We need a pail for 10 kg of honey, washed at 50 °C, 30,000 a year. Heights are from the table, radii from the pail's axis.

- Tap: its axis crosses the wall's outer face 39 mm up, at radius 94.5 mm, pointing 8° down. 62 mm flanges clamp the wall. Its 48 mm pilot has eight teeth 1.3 mm long: the corners, rounded 2 mm, of two 37.4 mm squares, upright and at 45°. It must not turn under 7.3 N m.
- Lid: rests on the rim at 234.7 mm and plugs a 216 mm mouth. Its snap bead, radius 111.2 mm, sits 3 mm lower. Its lip has radius 115.4 mm. Its 40 mm lift tab reaches 124 mm at the back, 219.5 mm up; block it visibly until first opening.
- Handle: 6 mm studs on a cross axis 186 mm up, necks from radius 115.1 to 118 mm, 10 mm heads inside. Each lifts 55 N, half of the full pail's 110 N.

Snaps, washing and food contact suit polypropylene, and the volume pays for an injection mould. The wall is 1.5 mm and tapers 2.5° a side, which is also its draft.

A round wall would stand 4.8 mm off the edge of the tap's flange, so a flat is moulded in. The hole copies the toothed pilot with 0.25 mm of play a side. At 7.3 N m each tooth presses with about 37 N, or 21 MPa.

A ledge at 215 mm carries a skirt that stiffens the rim, and it reaches past the lid's lip to keep fingers off. Ribs tie the skirt to the wall. Two ears hang from it, each with a 6.4 mm eye and a 5.3 mm throat. The throat opens downward, so lifting pulls the stud away from it.

The rim's bead has a sloping top for the lid to ride over. At the back, a shelf hangs on four 0.7 mm webs under the lift tab. It must be broken off before fingers can get under the tab there.

The model, in FreeCAD:

```python
"""Pail."""

import FreeCAD as App
import Part
from FreeCAD import Vector
from math import degrees, radians, tan

WALL = 1.5  # the same all round
FOOT_R, TAPER = 99, 2.5  # radius at the floor, degrees a side
FLOOR_Z, FLOOR_T, FLOOR_FILLET = 2, 1.6, 1  # recessed floor
PIP_D, PROP_R, PROP_T = 4, 40, 1  # the sprue's stub, and an inner foot ring that keeps the full floor off it
LEDGE_Z, SKIRT_Z = 215, 191  # top and bottom of the collar
COLLAR_R, COLLAR_DRAFT, LEDGE_FALL = 116.5, 1, 0.6  # the ledge slopes outward to shed water and free the mould's jaws
GROOVES, GROOVE_Z, GROOVE_PITCH, GROOVE_W, GROOVE_DEEP = 18, 194, 1.1, 1, 0.12
RIB_STEP, RIB_T, RIB_Z, RIB_ROUND = 30, 1.4, 183, 7  # degrees apart, thickness at the root, where they run out, their round end
RIM_Z, MOUTH_R, NECK_DRAFT = 234.7, 108.2, 2.5  # under the lid
BEAD_R, BEAD_H, BEAD_LEAD = 111.6, 2.4, 1.4  # the rim's bead and its lead-in
EAR_Z = 174
EAR_TOP_W, EAR_W, EAR_WEB_Y = 48, 28, 11  # the ears from the side
EYE_D, THROAT = 6.4, 5.3  # keyhole for the bail's stud
TAB_W, TAB_REACH, TAB_SLIT, TAB_WEB = 40, 124, 1, 0.7  # break-away safety tab at the back, and the lid's lift tab above it
SEAT_Y, SEAT_LEAN, SEAT_BLEND = 94.5, 8, 20  # the flat that the gate's nut draws into a round wall is moulded in
GATE_Z = 39
HOLE_PLAY = 0.25  # a side, round the gate's pilot
BAIL_Z = 186
THREAD_D = 48
KEY_SQUARE = 37.4
KEY_ROUND = 2
GATE = App.Placement(Vector(0, -SEAT_Y, GATE_Z), App.Rotation(Vector(1, 0, 0), 90 + SEAT_LEAN))
UP = Vector(0, 0, 1)


def slope(angle):
    return tan(radians(angle))


def wall_r(z):
    return FOOT_R + z * slope(TAPER)


def collar_r(z):
    return COLLAR_R + (LEDGE_Z - z) * slope(COLLAR_DRAFT)


def mouth_r(z):
    return MOUTH_R - (RIM_Z - z) * slope(NECK_DRAFT)


def polygon(points):
    """The flat face within a ring of points."""
    return Part.Face(Part.makePolygon(points + points[:1]))


def turned(points):
    """The solid of revolution of a profile of (radius, height) points."""
    return polygon([Vector(r, 0, z) for r, z in points]).revolve(Vector(0, 0, 0), UP, 360)


def across(points):
    """The prism of a profile of (y, z) points, through both ears."""
    return polygon([Vector(-2 * COLLAR_R, y, z) for y, z in points]).extrude(Vector(4 * COLLAR_R, 0, 0))


def round_corner(solid, z, radius):
    """Fillet the circular edge at a height of a solid of revolution."""
    centre = Vector(0, 0, z)
    edge = min(solid.Edges, key=lambda e: e.CenterOfMass.distanceToPoint(centre))
    return solid.makeFillet(radius, [edge])


def bottom_face(shape):
    return min(shape.Faces, key=lambda f: f.CenterOfMass.z)


def pail_body(inset, foot, top):
    """The solid cone between two heights, inset from the pail's outside, with the gate's seat."""
    cone = Part.makeCone(wall_r(foot) - inset, wall_r(top) - inset, top - foot, Vector(0, 0, foot))
    beyond = Part.makeBox(400, 400, 100, Vector(-200, -200, -inset))
    beyond.Placement = GATE
    body = cone.cut(beyond)
    return body.makeFillet(SEAT_BLEND - inset, [e for e in body.Edges if isinstance(e.Curve, Part.Ellipse)])


def collar_ribs(places, foot, corner):
    """Ribs under the ledge. They leave the skirt by a round corner and meet the wall at height foot."""
    top, buried = LEDGE_Z - WALL / 2, WALL * 0.6
    root, tip = RIB_T / 2, RIB_T / 2 - (top - foot) * slope(0.5)
    x = wall_r(top) - 10
    rib = polygon([Vector(x, -tip, foot), Vector(x, tip, foot), Vector(x, root, top), Vector(x, -root, top)])
    rib = rib.extrude(Vector(20, 0, 0))
    envelope = turned([(0, foot), (wall_r(foot) - buried, foot), (collar_r(foot) - buried, foot + 2),
                       (collar_r(top) - buried, top), (0, top)])
    envelope = round_corner(envelope, foot + 2, corner)
    ribs = []
    for place in places:
        rib.Placement = place
        ribs.append(envelope.common(rib))
    return ribs


def tab_outline():
    """The safety tab and the lid's lift tab, from above, as a block up to the ledge."""
    end_w = TAB_W - 2 * (TAB_REACH - MOUTH_R) / slope(87)
    block = polygon([Vector(-TAB_W / 2, MOUTH_R, 0), Vector(TAB_W / 2, MOUTH_R, 0),
                     Vector(end_w / 2, TAB_REACH, 0), Vector(-end_w / 2, TAB_REACH, 0)]).extrude(Vector(0, 0, LEDGE_Z))
    corners = [e for e in block.Edges if e.BoundBox.ZLength > 1 and e.BoundBox.YMin > TAB_REACH - 1]
    return block.makeFillet(6, corners)


def safety_tab():
    """A panel of the collar with a shelf that covers the lift tab's underside. Pressing the shelf down breaks its four webs."""
    top = LEDGE_Z - 0.3
    tab = turned([(collar_r(SKIRT_Z) - WALL, SKIRT_Z), (collar_r(SKIRT_Z), SKIRT_Z), (COLLAR_R, top - WALL - 0.2),
                  (TAB_REACH + 2, top - WALL), (TAB_REACH + 2, top - 0.2), (COLLAR_R - WALL, top)])
    tab = tab.common(tab_outline())
    for side in (-1, 1):
        for z in (SKIRT_Z + 2, top - 4):
            web = Part.makeBox(5 * TAB_SLIT, TAB_WEB, TAB_WEB,
                               Vector(-2.5 * TAB_SLIT, collar_r(z) - WALL + 0.1, z - TAB_WEB / 2))
            tab = tab.fuse(web.rotated(Vector(0, 0, 0), UP, side * degrees(TAB_W / 2 / COLLAR_R)))
    return tab


def key_outline(play=0):
    """The gate's pilot with its eight teeth, as a circle and two squares. With play, the hole in the wall."""
    half = KEY_SQUARE / 2 - KEY_ROUND
    square = polygon([Vector(-half, -half, 0), Vector(half, -half, 0), Vector(half, half, 0), Vector(-half, half, 0)])
    square = square.makeOffset2D(KEY_ROUND + play)
    return [
        Part.Face(Part.Wire(Part.makeCircle(THREAD_D / 2 + play))),
        square,
        square.rotated(Vector(0, 0, 0), UP, 45),
    ]


def gate_hole():
    """The hole's cutter, drawn level through the leaning seat."""
    start = (App.Placement(Vector(0, -2 * WALL, 0), App.Rotation()) * GATE
             * App.Placement(Vector(0, 0, -WALL / 2), App.Rotation()))
    prisms = []
    for outline in key_outline(HOLE_PLAY):
        outline.Placement = start * outline.Placement
        prisms.append(outline.extrude(Vector(0, 4 * WALL, 0)))
    return prisms[0].multiFuse(prisms[1:])


under, top = LEDGE_Z - WALL, LEDGE_Z + LEDGE_FALL

# grooved skirt, ledge, neck and bead
flank = 2 * GROOVE_DEEP / GROOVE_W
groove_below = GROOVE_DEEP / (flank - slope(COLLAR_DRAFT))
groove_above = GROOVE_DEEP / (flank + slope(COLLAR_DRAFT))
grooves = []
for z in (GROOVE_Z + GROOVE_PITCH * k for k in range(GROOVES)):
    grooves += [(collar_r(z - groove_below), z - groove_below), (collar_r(z) - GROOVE_DEEP, z),
                (collar_r(z + groove_above), z + groove_above)]
collar = turned([
    (0, top - WALL), (wall_r(under) + 1, top - WALL), (collar_r(under) - WALL, under), (collar_r(EAR_Z) - WALL, EAR_Z),
    (collar_r(EAR_Z), EAR_Z), *grooves, (COLLAR_R, LEDGE_Z), (mouth_r(top) + WALL, top),
    (MOUTH_R + WALL, RIM_Z - BEAD_H - (BEAD_R - MOUTH_R - WALL)), (BEAD_R, RIM_Z - BEAD_H), (BEAD_R, RIM_Z - BEAD_LEAD),
    (BEAD_R - BEAD_LEAD * slope(30), RIM_Z), (0, RIM_Z)])
collar = collar.rotated(Vector(0, 0, 0), UP, 90)  # the seam falls in the tab's window
collar = round_corner(collar, LEDGE_Z, 1)

# the skirt is cut back to leave two ears, each with a keyhole that opens downward
ears = across([(-EAR_TOP_W / 2, SKIRT_Z), (-EAR_W / 2, EAR_Z), (EAR_W / 2, EAR_Z), (EAR_TOP_W / 2, SKIRT_Z)])
skirt = Part.makeBox(4 * COLLAR_R, 3 * COLLAR_R, SKIRT_Z, Vector(-2 * COLLAR_R, -1.5 * COLLAR_R, 0)).cut(ears)
eye = Part.makeCylinder(EYE_D / 2, 4 * COLLAR_R, Vector(2 * COLLAR_R, 0, BAIL_Z), Vector(-1, 0, 0))
throat = across([(-EYE_D * 0.7, EAR_Z), (EYE_D * 0.7, EAR_Z), (THROAT / 2, BAIL_Z - EYE_D / 2), (THROAT / 2, BAIL_Z),
                 (-THROAT / 2, BAIL_Z), (-THROAT / 2, BAIL_Z - EYE_D / 2)])
collar = collar.cut(skirt).cut(eye).cut(throat)

# the window in which the safety tab hangs
window = Part.makeBox(TAB_W + 2 * TAB_SLIT, TAB_REACH, top + 1, Vector(-TAB_W / 2 - TAB_SLIT, 0, 0))
window = window.cut(Part.makeCylinder(wall_r(under) + 1.5, top + 1))
collar = collar.cut(window)

room = pail_body(WALL, FLOOR_Z + FLOOR_T, LEDGE_Z)
room = room.makeFillet(FLOOR_FILLET, bottom_face(room).Edges)

gussets = [App.Placement(Vector(0, 0, 0), App.Rotation(UP, a)) for a in range(0, 360, RIB_STEP) if a not in (0, 90, 180)]
ear_webs = [App.Placement(Vector(0, 0, 0), App.Rotation(UP, a)) * App.Placement(Vector(0, y, 0), App.Rotation())
            for a in (0, 180) for y in (-EAR_WEB_Y, EAR_WEB_Y)]
recess = bottom_face(pail_body(WALL, 0, LEDGE_Z))

pail = pail_body(0, 0, LEDGE_Z).fuse(collar).fuse(safety_tab())
pail = pail.multiFuse(collar_ribs(gussets, RIB_Z, RIB_ROUND) + collar_ribs(ear_webs, EAR_Z, 1))
pail = pail.cut(room)

# the mouth
pail = pail.cut(turned([(0, LEDGE_Z), (wall_r(LEDGE_Z) - WALL, LEDGE_Z), (mouth_r(LEDGE_Z + 2), LEDGE_Z + 2),
                        (MOUTH_R, RIM_Z), (0, RIM_Z)]))

pail = pail.cut(recess.extrude(Vector(0, 0, FLOOR_Z)))
pail = pail.fuse(Part.makeCone(PIP_D / 2, PIP_D / 2 + 0.1, FLOOR_Z))
pail = pail.fuse(Part.makeCylinder(PROP_R + PROP_T, FLOOR_Z).cut(Part.makeCylinder(PROP_R, FLOOR_Z)))
pail = pail.cut(gate_hole())

result = pail.removeSplitter()
Part.show(result)
```
